The right fin hangs on a hollow aluminium beam, open below and behind. Fill the hollow with buoyancy, at least 0.2 litres, and leave room for trim weights.

Datum: the roof's underside above the fin's flap axis, at the beam's front face; x outboard, y aft, z up.

- **Walls:** front at y = 4.5, gear case at x = -30. The sloping foot runs from (-85.5, 4.5) to (-118.7, 62) and carries bolt heads 6 mm high.
- **Heights:** the beam's lower edge is at z = -49. The roof ends at y = 62; behind it, room is free to y = 115.
- **Trim:** an M4 bolt hangs from the roof at (-60, 43), 35.5 mm long. It takes up to five steel discs, 36 mm across and 4.76 mm thick, and a 5 mm nut, fitted from below.
- **Air:** the roof has 6 mm vents at (-43, 52) and (-77, 34).

Sea water to 20 m; ten a year.

I rout the float from a block of rigid closed-cell foam, because its outline and well are all cut straight down. It is 48 mm high, just inside the beam's lower edge, and runs back to y = 100, past the end of the roof. That gives about 0.25 litres. At 20 m the sea presses with 0.2 MPa, which can crush light insulating foam, so I take polyurethane foam of about 100 kg/m³, which bears well over twice that.

The sloping side stays some 8 mm off the beam's foot and so clears the 6 mm bolt heads. Corners of 7 mm radius suit the milled hollow.

A 40 mm well takes the discs. Above it I leave a 6 mm floor with a 5 mm hole: the trim bolt passes through, and its discs clamp the float to the roof, so no glue is needed. With no disc on the bolt, an M4 washer 12 mm across goes under the nut, which alone would sink into the foam round the hole. Below the floor 29.5 mm of bolt remains, and five discs with the nut take 28.8 mm.

Two 8 mm vents cut into the well's rim and meet the roof's holes. Without them the well would trap air and upset the trim.

The part in build123d (millimetres):

```python
"""Right beam float."""

from functools import cache
from typing import NamedTuple
from build123d import *

SIDES = (1, -1)  # right, left
UP = (0, 0, 1)
DOWN = (0, 0, -1)
ON_FLOOR = (Align.CENTER, Align.CENTER, Align.MIN)


class Bore(NamedTuple):
    """A drilled hole: its mouth, the way into the work, and what follows the drill."""
    at: tuple
    way: tuple
    d: float
    depth: float
    through: bool = True
    thread: float = 0
    thread_depth: float = 0
    sink: float = 0
    reamed: bool = False


def plain(spots, way, d, depth, **more):
    return [Bore(tuple(at), tuple(way), d, depth, **more) for at in spots]


def level(spots, z):
    return [(x, y, z) for x, y in spots]


TRIM_AT = (-60, 43)
BEAM_FLOAT_OUTLINE, BEAM_FLOAT_H, TRIM_WELL_D, TRIM_WELL_FLOOR = [(-31, 5), (-76, 5), (-109, 62), (-109, 100), (-31, 100)], 48, 40, 6
TRIM_VENT_D, TRIM_VENT_SPOTS = 6, [(TRIM_AT[0] + s * (TRIM_WELL_D / 2 - 3), TRIM_AT[1] + s * 9) for s in SIDES]
BEAM_FLOAT_HOLE = plain([(*TRIM_AT, -TRIM_WELL_FLOOR)], UP, 5, TRIM_WELL_FLOOR)
BEAM_FLOAT_VENTS = plain(level(TRIM_VENT_SPOTS, 0), DOWN, TRIM_VENT_D + 2, BEAM_FLOAT_H)


def bore(holes):
    """Cuts the holes from the part that is being built."""
    cutters = []
    for h in holes:
        mouth = h.sink or h.thread or h.d
        start = -1 if h.through or mouth > h.d else 0
        steps = [(mouth, start)]
        if h.sink:
            steps += [(mouth, 0), (h.d, (mouth - h.d) / 2)]
        if h.thread:
            steps += [(mouth, h.thread_depth)] + [(h.d, h.thread_depth)] * (h.thread_depth < h.depth)
        if h.thread_depth < h.depth:
            steps += [(h.d, h.depth)]
        section = Face(Wire.make_polygon([(d / 2, 0, z) for d, z in [(0, start)] + steps + [(0, h.depth)]]))
        cutters.append(Plane(h.at, z_dir=h.way) * Solid.revolve(section, 360, Axis.Z))
    add(cutters, mode=Mode.SUBTRACT)


def shape(points, radius=0.0):
    """A polygon, whichever way round its points run, with rounded corners if a radius is given."""
    area = sum(a[0] * b[1] - a[1] * b[0] for a, b in zip(points, points[1:] + points[:1]))
    with BuildSketch(mode=Mode.PRIVATE) as s:
        Polygon(*(points if area > 0 else points[::-1]), align=None)
        if radius:
            fillet(s.vertices(), radius)
    return s.sketch


def rod(at, way, d, length, mode=Mode.ADD):
    with Locations(Plane(at, z_dir=way)):
        Cylinder(d / 2, length, align=ON_FLOOR, mode=mode)


@cache
def make_right_beam_float():
    """Origin: under the beam's roof, over the flap axis."""
    with BuildPart() as p:
        extrude(shape(BEAM_FLOAT_OUTLINE, 7), amount=BEAM_FLOAT_H, dir=DOWN)
        rod((*TRIM_AT, -TRIM_WELL_FLOOR), DOWN, TRIM_WELL_D, BEAM_FLOAT_H, Mode.SUBTRACT)
        bore(BEAM_FLOAT_HOLE + BEAM_FLOAT_VENTS)
    return p.part


result = make_right_beam_float()
```
